- Removable ballast in a sailplane's nose. Crews take some out when payload goes in.
- Thirteen per aircraft, 65 a year; together 0.55 to 0.6 kg.
- One step may move the balance point by 4 mm at most. The aircraft weighs 4.9 kg, and the ballast's middle lies about 390 mm ahead of the balance point.
- Datum: battery's front face, centre line, floor.
- Room: 57 mm forward to the motor's turning rear end, 43 mm wide, 47 mm high under a cross-piece.
- Held down by two M3 × 45 screws into nuts in the 3 mm floor, 10 mm forward and 7 mm to each side. There the belly leaves about 11 mm under the floor; it is too shallow for screw tips further forward.
- Hard landing: 11 g. Damp air.

A 4 mm step allows 4 × 4,900 / 390 = 50 g per piece. A steel plate 40 × 48 × 3 mm weighs 45 g and moves the balance by about 3.5 mm. Thirteen make 0.58 kg.

Steel is dense enough: the stack is 39 mm high and slides out under the cross-piece with 8 mm to spare. Lead would be smaller, but there is no need for it, and crews handle these plates. Identical flat plates are quick to cut by laser, and paint keeps rust off.

The plate is 40 mm wide in a 43 mm opening. Its 48 mm length leaves 2 mm to the battery and 7 mm to the motor. Both 3.5 mm holes sit near the rear edge, 16 mm behind the middle and 14 mm apart, over the deep part of the belly. Corners have a 2 mm radius for the fingers and the wires.

The M3 × 45 screws suit 11 to 13 plates only. Under the full stack their tips stand 3 mm below the floor, and each plate taken out lowers them by 3 mm: with three out they need 12 mm, hit the belly and leave the stack loose. Each aircraft therefore comes with shorter pairs too, 4 to 13 mm longer than the stack, so that they fill the nuts and stay clear of the belly: M3 × 35 for 8 to 10 plates, M3 × 25 for 4 to 7 and M3 × 16 for 1 to 3. The program's note tells crews which pair goes with which stack.

The part in CadQuery (millimetres):

```python
"""Nose weight. The stack trims the balance point to about 85 behind the root's leading edge, 37 % of the mean chord; each plate moves it 3.5, and plates come out as payload goes in.

The screws must suit the stack, or they hit the belly and leave it loose: M3 x 45 for 11 to 13 plates, M3 x 35 for 8 to 10, M3 x 25 for 4 to 7, M3 x 16 for 1 to 3.

The origin is the plate's middle, 26 ahead of the battery's front face; y points forward."""

import cadquery as cq

WEIGHT = (40, 48, 3)
WEIGHT_SCREWS = [(7, -16), (-7, -16)]
WEIGHT_HOLE = 3.5

weight = (
    cq.Workplane("XY")
    .box(*WEIGHT)
    .edges("|Z")
    .fillet(2)
    .faces(">Z")
    .workplane(origin=(0, 0, 0))
    .pushPoints(WEIGHT_SCREWS)
    .hole(WEIGHT_HOLE)
)

result = weight
```
